- Carries two circuit boards and a distance sensor inside an indoor robot, and holds the front shell's belly.
- Heights from the ground, x from the middle, depth forward from the front of two posts.
- Posts: 20 mm wide at x ±70, with sliding M5 nuts in their front slots. Brackets at their feet end 58 mm high.
- Boards: 120 × 80 upright, holes 110 × 70, centres 158 and 248 high, on M3 posts.
- Distance sensor: facing forward, back of its board 107 mm ahead, holes at x ±26, 347 high, on 6 mm posts.
- Shell bosses: end 101 mm ahead at x ±41, 324 high, for 3.5 mm screws; they stray 1 mm up or down.
- The next shelf stands on this one, at x ±70, 298 high.
- Cable bundles up to 8 mm thick climb at x ±89. Two thinner ones climb between the posts, behind the boards' plate, at x 22 and 46 (to the right, seen from the front).
- Load about 1 kg. The fitter shouldn't have to measure. 1,000 a year.

Boards at the posts and a sensor 100 mm ahead of them could be two parts. One sheet folded twice does both: an upright plate on the posts, a shelf forward at 306 mm, and a flange up to 355.

With 1 kg to carry, 2 mm aluminium is enough, and 5052 folds at an inside radius of 2 mm without cracking. The plate is 184 wide for boards and cables, the shelf and flange only 100.

Two legs, 14 mm wide, reach down to the brackets at 58 mm. They set the height, and the sliding nuts follow. The plate's top edge at 298 carries the next shelf in the same way.

The flange's front face lies 101 mm ahead, where the shell's bosses end. Their holes are slots of 3.9 × 5.9, which takes up the 1 mm of stray. Slots along both edges, and three pairs nearer the middle, take cable ties.

The part in build123d (millimetres):

```python
"""Lower shelf. z is the height from the ground; y runs backward, and the front of the posts is at y = 50."""

from build123d import *

SONAR_Z = 347
SCREW_FLOAT = 1  # each way along z, in the slots of the shells' screws
PLATE_T = 3
SHEET_T = 2
CHASSIS_Z = 27
FLOOR_Z = CHASSIS_Z + PLATE_T
SENSOR_EAR = 11
UPRIGHT_X = 70
UPRIGHT_Y = 70
PROFILE = 20
UPRIGHT_FRONT = UPRIGHT_Y - PROFILE
GUSSET = 28
BOARD_PLATE_Y, BOARD_PLATE_HALF, TIE_X = UPRIGHT_FRONT - SHEET_T, 92, 89
LOWER_PLATE, LOWER_SCREW_ZS, LOWER_TIE_ZS = (108, 306), (122, 280), (135, 205, 290)
SHELF_HALF = 50
SONAR_FLANGE_Y = -51
BELLY_BOSSES = [(-41, 324), (41, 324)]
POWER_BOARD_Z = 158
MOTION_BOARD_Z = 248
BOARD_HOLES = [(x, y) for x in (-55, 55) for y in (-35, 35)]
DATA_TIES = [(-22, 366), (22, 366), (22, 140), (22, 250)]  # x, z, behind the plates
BATTERY_TIE = (46, 165)
SONAR_EAR = 26
Y = Vector(0, 1, 0)
Z = Vector(0, 0, 1)
CLEAR = {2: 2.4, 3: 3.4, 3.5: 3.9, 4: 4.5, 5: 5.5, 6: 6.6}  # clearance holes


def upright(y):
    """The plane of x and z at that y; it faces forward."""
    return Plane.XZ.offset(-y)


def at_y(points, y):
    return [(x, y, z) for x, z in points]


def drill(points, way, d, depth):
    """Holes from the points along the way."""
    add([Solid.make_cylinder(d / 2, depth, Plane(p, z_dir=way)) for p in points], mode=Mode.SUBTRACT)


def outline(corners, ease=fillet):
    """A face through the corners (u, v) or (u, v, radius)."""
    with BuildSketch(mode=Mode.PRIVATE) as sketch:
        with BuildLine():
            Polyline(*[c[:2] for c in corners], close=True)
        make_face()
        for u, v, size in (c for c in corners if len(c) > 2):
            ease(sketch.vertices().sort_by_distance((u, v))[0], size)
    return sketch.face()


def rounded(wide, high, radius, u=0.0, v=0.0):
    return [(u + i * wide / 2, v + j * high / 2, radius) for i, j in ((-1, -1), (1, -1), (1, 1), (-1, 1))]


def both_sides(corners):
    """A whole outline from the corners of its right half."""
    return list(corners) + [(-c[0], *c[1:]) for c in corners[::-1]]


def plate(plane, corners, thickness, mode=Mode.ADD):
    extrude(plane * outline(corners), amount=thickness, dir=plane.z_dir, mode=mode)


def bend(start, end, one, other, thickness):
    """A right-angled bend about the line from start to end, between the ways one and other."""
    start, end = Vector(start), Vector(end)
    with BuildSketch(Plane(start, one, one.cross(other)), mode=Mode.PRIVATE) as corner:
        Circle(2 * thickness)
        Circle(thickness, mode=Mode.SUBTRACT)
        Rectangle(3 * thickness, 3 * thickness, align=Align.MIN, mode=Mode.INTERSECT)
    extrude(corner.sketch, amount=(end - start).length, dir=end - start)


def cut_outs(plane, outlines, thickness):
    add([Solid.extrude(plane * outline(corners), plane.z_dir * thickness) for corners in outlines], mode=Mode.SUBTRACT)


def slots(points, d, thickness):
    """Slots for screws along y, in which they float up and down."""
    add([Solid.extrude(upright(y) * outline(rounded(d, d + 2 * SCREW_FLOAT, d / 2 - 0.2, x, z)), Y * thickness) for x, y, z in points], mode=Mode.SUBTRACT)


def tie_bridges(plane, points, thickness):
    """Pairs of slots for cable ties; the cable runs along the plane's second axis."""
    cut_outs(plane, [rounded(3.5, 7, 1, u + side * 4, v) for u, v in points for side in (-1, 1)], thickness)


def slab(x0, x1, y0, y1, z0, z1):
    return Solid.make_box(abs(x1 - x0), abs(y1 - y0), abs(z1 - z0), Plane((min(x0, x1), min(y0, y1), min(z0, z1))))


def ears(x, y, pitch=SENSOR_EAR):
    return [(x - pitch, y), (x + pitch, y)]


BOARD_SCREWS = [(x, z + y) for z in (POWER_BOARD_Z, MOTION_BOARD_Z) for x, y in BOARD_HOLES]


def board_plate(heights, sole, screw_zs, tie_zs, flange_y, flange_end):
    """A plate on the front of the uprights, folded forward into a shelf with a flange. Its legs stand on the piece below and set its height."""
    t, (low, top), half = SHEET_T, heights, SHELF_HALF
    up = flange_end > top
    leg = [(UPRIGHT_X - 7, low, 2), (UPRIGHT_X - 7, sole, 1), (UPRIGHT_X + 7, sole, 1), (UPRIGHT_X + 7, low, 2)]
    plate(upright(UPRIGHT_FRONT), both_sides([*leg, (BOARD_PLATE_HALF, low, 5), (BOARD_PLATE_HALF, top - 4 * t, 3), (half, top - 4 * t, 1.5), (half, top - 2 * t)]), t)
    bend((-half, BOARD_PLATE_Y - t, top - 2 * t), (half, BOARD_PLATE_Y - t, top - 2 * t), Y, Z, t)
    add(slab(-half, half, flange_y + 2 * t, BOARD_PLATE_Y - t, top - t, top))
    root = top + t if up else top - 2 * t
    bend((-half, flange_y + 2 * t, root), (half, flange_y + 2 * t, root), -Y, -Z if up else Z, t)
    plate(upright(flange_y + t), both_sides([(half, root), (half, flange_end, 5)]), t)
    drill(at_y([p for z in screw_zs for p in ears(0, z, UPRIGHT_X)], BOARD_PLATE_Y), Y, CLEAR[5], t)
    cut_outs(upright(UPRIGHT_FRONT), [rounded(4, 7, 1, *p) for z in tie_zs for p in ears(0, z, TIE_X - 5)], t)
    tie_bridges(upright(UPRIGHT_FRONT), [(x, z) for x, z in [*DATA_TIES, BATTERY_TIE] if low < z < top], t)


with BuildPart() as shelf:
    board_plate(LOWER_PLATE, FLOOR_Z + GUSSET, LOWER_SCREW_ZS, LOWER_TIE_ZS, SONAR_FLANGE_Y, SONAR_Z + 8)
    drill(at_y(BOARD_SCREWS, BOARD_PLATE_Y) + at_y(ears(0, SONAR_Z, SONAR_EAR), SONAR_FLANGE_Y), Y, CLEAR[3], SHEET_T)
    slots(at_y(BELLY_BOSSES, SONAR_FLANGE_Y), CLEAR[3.5], SHEET_T)

result = shelf.part
```
